Cables rise through the oil-filled waist of a robot, and this part keeps the oil away from them. It is fixed to the turning frame, whose boss has a 140 mm bore from height 420 to 456, measured from the base's underside; a bearing nut M140 × 2, 22 mm wide, sits on top. Directly under the boss a ball bearing of 140 mm bore and 24 mm width carries a gear. In the still base a lip seal for a 140 mm shaft lies between heights 151 and 163. Between seal and bearing 149 mm is free across, and a plastic liner of 126.6 mm outside diameter must drop in from above. The waist turns at up to 130°/s, 180° either way; 800 are built a year.

Seal track, bearing seat and thread must share one axis, so the piece is turned from thick C45 tube. The 127 mm bore stays as drawn, since only the liner touches it.

Between seal and bearing the outside is 147 mm. That leaves a 10 mm wall, and a shoulder under the bearing. The nut draws the tube up, and so clamps the bearing's inner ring between this shoulder and the frame's boss.

The bearing goes on from the top, over a 139.94 mm neck. Nothing has to pass over the seal's track at the bottom, which is hardened and ground in line with the bearing's seat.

An O-ring groove within the boss shuts the leak path along the neck; 4.1 mm of wall remains under it. The lower end is tapered, so that it enters the lip without cutting it. The tube runs from height 142 to 479, just past the nut.

The part in build123d (millimetres):

```python
"""Cable tube. The gear's bearing goes on from the top, so that nothing passes over the hardened track of the seal; the nut clamps it under the frame's boss."""

import math
from collections import namedtuple
from build123d import *

def up(z):
    return Pos(0, 0, z)


LEAD_IN = 0.8
PLAY = 0.06
Ring = namedtuple("Ring", "bore outer width")
GEAR_BEARING = Ring(140, 190, 24)  # 61928
TUBE_NUT = Ring(140, 165, 22)


def journal_d(bearing):
    """Within m5, near its upper limit at this size."""
    return round(bearing.bore + bearing.bore / 4000, 2)


CORD = 3  # O-rings
WHEEL_Z = 400
TUBE_BOSS_Z = (420, 456)
TUBE_BORE = 127
TUBE_BODY = 147
TUBE_Z, TUBE_SEAL_Z = (142, TUBE_BOSS_Z[1] + TUBE_NUT.width + 1), 163


def outline(nodes):
    """A face from corners (x, y), rounded corners (x, y, r) and arcs of radius r about (x, y), which any fourth item marks; with such arcs they run anticlockwise. This part has plain corners only."""
    count = len(nodes)
    centres = [Vector(n[0], n[1]) for n in nodes]
    radii = [n[2] if len(n) == 4 else 0 for n in nodes]
    legs = []
    for k in range(count):
        j = (k + 1) % count
        span = centres[j] - centres[k]
        out = span.normalized().rotate(Axis.Z, -math.degrees(math.acos((radii[k] - radii[j]) / span.length)))
        legs.append((centres[k] + out * radii[k], centres[j] + out * radii[j]))
    turns = []
    for k, node in enumerate(nodes):
        come, go = ((b - a).normalized() for a, b in (legs[k - 1], legs[k]))
        if len(node) == 4:
            sweep = math.degrees(math.atan2(come.cross(go).Z, come.dot(go))) % 360
            turns.append((legs[k - 1][1], centres[k] + (legs[k - 1][1] - centres[k]).rotate(Axis.Z, sweep / 2), legs[k][0]))
        elif len(node) == 3:
            half = math.acos(come.dot(go)) / 2
            back = node[2] * math.tan(half)
            turns.append((centres[k] - come * back, centres[k] + (go - come).normalized() * node[2] * (1 / math.cos(half) - 1), centres[k] + go * back))
        else:
            turns.append((centres[k],))
    edges = []
    for k, turn in enumerate(turns):
        edges += [Edge.make_three_point_arc(*turn)] if len(turn) == 3 else []
        edges.append(Edge.make_line(turn[-1], turns[(k + 1) % count][0]))
    face = Face(Wire(edges))
    return face if face.normal_at().Z > 0 else Face(Wire([edge.reversed() for edge in edges[::-1]]))


def turned(profile):
    """A solid about z from (radius, z) corners."""
    with BuildPart() as part:
        revolve(Plane.XZ * outline(profile), Axis.Z)
    return part.part


def sleeve(r0, r1, z0, z1):
    return turned([(r0, z0), (r1, z0), (r1, z1), (r0, z1)])


GEAR_SEAT_Z = TUBE_BOSS_Z[0] - GEAR_BEARING.width - WHEEL_Z
GEAR_BEARING_Z = WHEEL_Z + GEAR_SEAT_Z
TUBE_ORING_Z = TUBE_BOSS_Z[0] + 14
TUBE_LAND_Z, TUBE_NECK_Z = TUBE_SEAL_Z + 6, TUBE_BOSS_Z[1] - 5

bore, body, seat, neck, crest = (d / 2 for d in (TUBE_BORE, TUBE_BODY, journal_d(GEAR_BEARING), TUBE_NUT.bore - PLAY, TUBE_NUT.bore))
(low, top), relief = TUBE_Z, crest - 1.5
with BuildPart() as tube:
    add(turned([(bore, low), (seat - 2, low), (seat, low + 7), (seat, TUBE_LAND_Z), (body, TUBE_LAND_Z + 4), (body, GEAR_BEARING_Z), (seat, GEAR_BEARING_Z), (seat, TUBE_BOSS_Z[0] - 2.5),
                (relief, TUBE_BOSS_Z[0] - 1), (relief, TUBE_BOSS_Z[0] + 2), (neck, TUBE_BOSS_Z[0] + 2), (neck, TUBE_NECK_Z), (relief, TUBE_NECK_Z), (relief, TUBE_NECK_Z + 4), (crest, TUBE_NECK_Z + 4),
                (crest, top - 1.5), (relief, top), (bore + LEAD_IN, top), (bore, top - LEAD_IN)]))
    add(up(TUBE_ORING_Z) * sleeve(crest - 0.8 * CORD, body, -2, 2), mode=Mode.SUBTRACT)

result = tube.part
```
